Between a robot's hub motor and its rubber tyre sits this rim, which also holds a snap-on cover. Distances run outboard along the axle from the tyre's middle. The tyre's bore is 160 mm and its width 30 mm. The motor's drum is 112 mm in diameter; its outer face is at 14 mm, with six M3 screw points on a 106 mm circle and a central boss 34 mm across. The cover rests on the rim's outer end at 15 mm, with a spigot of 152.4 mm that reaches in to 12 mm. Its three clips, 12 mm wide and 2.2 mm thick, have their outer faces at a radius of 69 mm and hook behind a face at 2 mm, with barbs that project 0.9 mm. At worst one wheel carries the whole robot, 96 N, and the motor gives 4 N m. Eighty a year, for indoor use.

Loads are low: 4 N m on a radius of 53 mm is 75 N, or 13 N for each of six screws. Sintered PA12 takes that easily and makes clip windows and ribs without tools. Black powder stays unpainted, which also suits the bond to the tyre.

The outer ring is 159.9 mm across, 30 mm wide and about 3.5 mm thick. Its 153 mm bore centres the cover's spigot with 0.3 mm of radial play. A sleeve of 112.4 mm bore slips over the drum and centres the rim. A 2 mm lip lies on the drum's face under the screws.

A 2.5 mm web joins ring and sleeve. Its inboard face is at 2 mm, where the clips hook, through three windows of 4.2 x 12.6 mm. Six ribs, 2.5 mm thick and 6 mm high, stiffen the web. They stand 30 degrees off the windows, so the clips have free way.

The model, in CadQuery:

```python
"""Wheel rim."""

import cadquery as cq

TYRE_W = 30
RIM_D, RIM_WALL, RIM_WEB = 160, 3.5, (2, 4.5)
CLIP_R = 69
CLIP_W = 12
CLIPS = 3
HUB_D = 112
HUB_PCD = 106
HUB_SCREWS = 6
LID_TOP = 14
CLEAR = {2: 2.4, 2.2: 2.6, 2.5: 2.9, 3: 3.4, 4: 4.5, 5: 5.5}


def level(z):
    return cq.Workplane("XY", origin=(0, 0, z))


def turned(points):
    """Revolves an outline about z."""
    return cq.Workplane("XZ").polyline(points).close().revolve(360, (0, 0), (0, 1))


outer, inner, hub = RIM_D / 2 - 0.05, RIM_D / 2 - RIM_WALL, HUB_D / 2 + 0.2

rim = turned([
    (outer - 0.8, -TYRE_W / 2),
    (outer, -TYRE_W / 2 + 0.8),
    (outer, TYRE_W / 2),
    (inner + 0.5, TYRE_W / 2),
    (inner, TYRE_W / 2 - 0.5),
    (inner, -TYRE_W / 2),
])
web = turned([
    (inner + 1, RIM_WEB[0]),
    (inner + 1, RIM_WEB[1]),
    (hub + 2.5, RIM_WEB[1]),
    (hub + 2.5, LID_TOP + 2 - 0.8),
    (hub + 2.5 - 0.8, LID_TOP + 2),
    (47, LID_TOP + 2),
    (47, LID_TOP),
    (hub, LID_TOP),
    (hub, RIM_WEB[0] + 0.5),
    (hub + 0.5, RIM_WEB[0]),
])
ribs = (
    level(RIM_WEB[1])
    .polarArray((hub + inner) / 2 + 1, 30, 360, 2 * CLIPS)
    .rect(inner - hub, 2.5)
    .extrude(6)
)
# windows for the cover's clips
windows = (
    level(RIM_WEB[0])
    .polarArray(CLIP_R - 2, 0, 360, CLIPS)
    .rect(4.2, CLIP_W + 0.6)
    .extrude(RIM_WEB[1] - RIM_WEB[0])
)
hub_holes = (
    level(LID_TOP)
    .polarArray(HUB_PCD / 2, 0, 360, HUB_SCREWS)
    .circle(CLEAR[3] / 2)
    .extrude(2)
)

result = rim.union(web).union(ribs).cut(windows).cut(hub_holes)
```
